Two wheels like this move a toy robot of about 400 g over tables and hard floors, which makes 200,000 a year. A knurled steel axle of 2.5 mm stands 8.0 mm out of the gear case; taking its end as datum, there is 1.8 mm of free room beyond it. The rubber tyre is 8.4 mm wide and makes the wheel 26 mm across. Its bore measures 21.1 mm unstretched, and has a groove 0.7 mm deep, 2.4 mm wide at the mouth and 1.6 mm at the bottom. A stalled motor puts 100 mN m on the axle, which must turn neither in the wheel nor the wheel in its tyre.

Grip on a thin axle needs length, so the wheel uses nearly all the room: 9 mm wide, with a blind bore 7.75 mm deep. The bore is 2.44 mm, so the knurl bites. Its floor stops the axle's end, which sets the wheel 0.25 mm clear of the gear case without a gauge.

At the tread, 100 mN m is 7.7 N. The rim is 21.6 mm across, so the tyre is stretched by 0.5 mm on the diameter, and a rib 0.7 mm high fills the tyre's groove and keeps it from walking off sideways.

With a plain rib, though, the wheel would turn in its tyre when the motor stalls. At the rim, 100 mN m is 9.3 N. Rubber of about 4 MPa, 19 mm² in section and stretched by 2 % on average, pulls with 1.5 N, so it presses on the rim with 2π × 1.5 = 9.5 N and holds only about 4.8 N at a friction of 0.5. So twelve notches cross the rib along the axle, 2 mm wide and 0.6 mm deep. I ask the tyre's designer for twelve lugs in the groove to fit them, 1.8 mm wide and 0.6 mm high. Shared evenly, the 9.3 N puts less than 0.8 N on each lug, or 0.3 MPa in shear over the 1.8 x 1.6 mm of its root, which is little for such rubber. Whoever fits the tyre turns it until the lugs drop in.

I choose acetal because it is tough enough to hold a press fit, and injection moulding for the number. A solid wheel would sink and cool slowly, so both sides are cored down to a 1.6 mm web. The hub's wall is about 1.7 mm and the rim's 1.5 mm, close to the web's. The mould parts round the rib, where the tyre hides the line and the gate. The notches run along its pull, so they need no slides.

The part in FreeCAD (millimetres):

```python
"""Drive wheel. Z runs along the axle from the middle of the wheel's width: the gear case lies toward +Z, and the axle's end at Z = -3.25. Pressed on until the axle's end meets the floor of its hub. The tyre is stretched over the rib round its rim, and has lugs that lie in the rib's notches."""

import FreeCAD as App
import Part
from FreeCAD import Vector

COVE = 0.5
PRESS = 0.06
LEAD_IN = 0.3
WHEEL_D = 26
AXLE_D = 2.5
AXLE_ENDS = (-9.5, 15.3)
WHEEL_W = 9
WHEEL_H = -6.25
WHEEL_WEB = 1.6
TYRE_T = 2.2
NOTCHES = 12
NOTCH_W = 2


def turned(profile):
    """A profile of (radius, height) corners, revolved about Z."""
    points = [Vector(x, 0, z) for x, z in profile]
    face = Part.Face(Part.makePolygon(points + points[:1]))
    return face.revolve(Vector(0, 0, 0), Vector(0, 0, 1), 360)


def bore(d, mouth, end, lead=LEAD_IN):
    """A plain hole from its mouth down to its floor, with a lead-in."""
    r = d / 2
    return turned([(0, mouth + 0.2), (r + lead + 0.2, mouth + 0.2), (r, mouth - lead), (r, end), (0, end)])


def hollow_wheel(r, width, hub, rim):
    """The section of a wheel, cored from both sides down to its web."""
    side = [(hub, width / 2), (hub + 0.1, WHEEL_WEB / 2), (r - rim - 0.1, WHEEL_WEB / 2), (r - rim, width / 2)]
    return side, [(x, -z) for x, z in side[::-1]]


r, w = WHEEL_D / 2 - TYRE_T, WHEEL_W / 2
upper, lower = hollow_wheel(r, WHEEL_W, 2.9, 1.5)
wheel = turned([(0, w), *upper, (r - 0.06, w), (r, 1.2), (r + 0.68, 0.8), (r + 0.7, 0), (r + 0.68, -0.8), (r, -1.2), (r - 0.06, -w), *lower, (0, -w)])

# the web runs into hub and rim with a radius
coves = [
    e for e in wheel.Edges
    if isinstance(e.Curve, Part.Circle)
    and abs(abs(e.CenterOfMass.z) - WHEEL_WEB / 2) < 1e-4
    and e.Curve.Radius < r
]
wheel = wheel.makeFillet(COVE * WHEEL_WEB, coves)

wheel = wheel.cut(bore(AXLE_D - PRESS, w, AXLE_ENDS[0] - WHEEL_H))

# across the rib, just clear of the rim, for the tyre's lugs
notch = Part.makeBox(2, NOTCH_W, 3, Vector(r + 0.05, -NOTCH_W / 2, -1.5))
wheel = wheel.cut([notch.rotated(Vector(0, 0, 0), Vector(0, 0, 1), k * 360 / NOTCHES) for k in range(NOTCHES)])

result = wheel
Part.show(result)
```
